Cooling water for a sensor in a vacuum chamber passes through a 12.7 mm thick flange. This piece carries one direction of flow; a water leak into the vacuum is the worst failure.

- Both ends take 3/16 inch (4.76 mm) compression unions or a weld.
- It passes square through a 4.9 mm hole and is brazed there at about 980 °C.
- From the flange's vacuum face: inner end 80 to 100 mm into the chamber, outer end at least 110 mm behind the flange's back and no more than 155 mm from the vacuum face.
- Water up to 6 bar inside, vacuum or air outside. At 0.5 l/min it may lose 0.05 bar.
- Bakes drained at 450 °C.
- 600 a year.

One unbroken length from end to end adds no joint between water and vacuum, so this is plain seamless tube, sawn, faced and chamfered 0.2 mm outside for the union's ferrule.

The grade is 304L. Brazing takes it slowly through the range where ordinary 304 forms carbides at its grain boundaries, and it is wet for the rest of its life.

A 0.75 mm wall leaves a 3.26 mm bore. Half a litre a minute flows at 1.0 m/s and loses about 0.015 bar. Hoop stress, with vacuum outside, is 0.7 × 1.63 / 0.75 = 1.5 MPa.

The length is 228.6 mm: 88.9 in the chamber and 127.0 behind the flange, both inside their limits. The wall's real limit is handling: soft from the furnace, 304L yields at about 170 MPa, so 170 × 8.3 / 127 = 11 N at the outer end bends it.

CAD program (OpenSCAD, mm):

```openscad
// Water tube.

$fn = 96;

tube_d = 4.76;
tube_wall = 0.75;
tube_l = 228.6;
tube_proud = 88.9;
edge = 0.2;
eps = 0.01;

module tube() {
    r = tube_d / 2;

    translate([0, 0, -tube_proud])
        difference() {
            union() {
                cylinder(h = edge, r1 = r - edge, r2 = r);
                translate([0, 0, edge])
                    cylinder(h = tube_l - 2 * edge, r = r);
                translate([0, 0, tube_l - edge])
                    cylinder(h = edge, r1 = r, r2 = r - edge);
            }
            translate([0, 0, -eps])
                cylinder(h = tube_l + 2 * eps, r = r - tube_wall);
        }
}

tube();
```
